Where a robot's cable conduit enters a casting, we need an adapter between the two. The casting offers a machined round face, 100 mm across, with a 48 mm opening and four M4 threads, 9 mm deep, on an 86 mm circle.

The conduit's plastic fitting has an M40 × 1.5 stub, 12 mm long, under a hexagon 50 mm across flats. The hexagon must seat on metal all round, and the stub must not reach into the casting. The cables run through the stub.

The conduit flexes with every stroke of the arm, so the thread must not work loose or wear. The place is indoors and in plain view, with some oil mist. There are two such entries on each robot, so plan for 2,000 a year.

The stub sets the height. A plate of 6 mm would hold only four turns of its thread, so a hub raises the part to 14 mm. The hub takes all 12 mm of the stub, eight turns, and keeps its end 2 mm short of the casting.

The hub is 68 mm across. After its edge chamfer a 64 mm face remains, and the hexagon, 57.7 mm over its corners, lies on it fully. The flange is 98 mm across, just inside the casting's face. On the 86 mm circle the M4 heads clear the hub by 5.5 mm, so a key reaches them straight on.

Everything but the four screw holes is round about one axis. The part is therefore turned and threaded from aluminium 6061 bar, then drilled. Aluminium bears a thread that flexes all day better than plastic would. Nothing in the part itself keeps the fitting from turning back, so its stub must go in with a threadlocker made for plastics, and be tightened until the hexagon seats. Black anodising protects it where it shows.

The model, in CadQuery:

```python
"""Conduit flange."""

import cadquery as cq

CLEAR = {3: 3.4, 4: 4.5, 5: 5.5, 6: 6.6, 8: 9, 10: 11, 12: 13.5, 14: 15.5}

GLAND_D = 98
GLAND_T = 6

GLAND_THREAD, GLAND_HUB = (40, 1.5), (68, 14)  # M40 x 1.5, for the conduit's fitting
GLAND_SHAPE = [
    (GLAND_D / 2, 0),
    (GLAND_D / 2, GLAND_T - 1),
    (GLAND_D / 2 - 1, GLAND_T),
    (GLAND_HUB[0] / 2, GLAND_T),
    (GLAND_HUB[0] / 2, GLAND_HUB[1] - 2),
    (GLAND_HUB[0] / 2 - 2, GLAND_HUB[1]),
    (GLAND_THREAD[0] / 2 + 0.5, GLAND_HUB[1]),
    (GLAND_THREAD[0] / 2, GLAND_HUB[1] - 0.5),
    (GLAND_THREAD[0] / 2, 0.5),
    (GLAND_THREAD[0] / 2 + 0.5, 0),
]
GLAND_BOLTS = (
    cq.Workplane("XY")
    .polarArray(86 / 2, 0, 360, 4)
    .circle(CLEAR[4] / 2)
    .extrude(GLAND_T)
)

flange = (
    cq.Workplane("XZ")
    .polyline(GLAND_SHAPE)
    .close()
    .revolve(360, (0, 0, 0), (0, 1, 0))
    .cut(GLAND_BOLTS)
)

result = flange
```
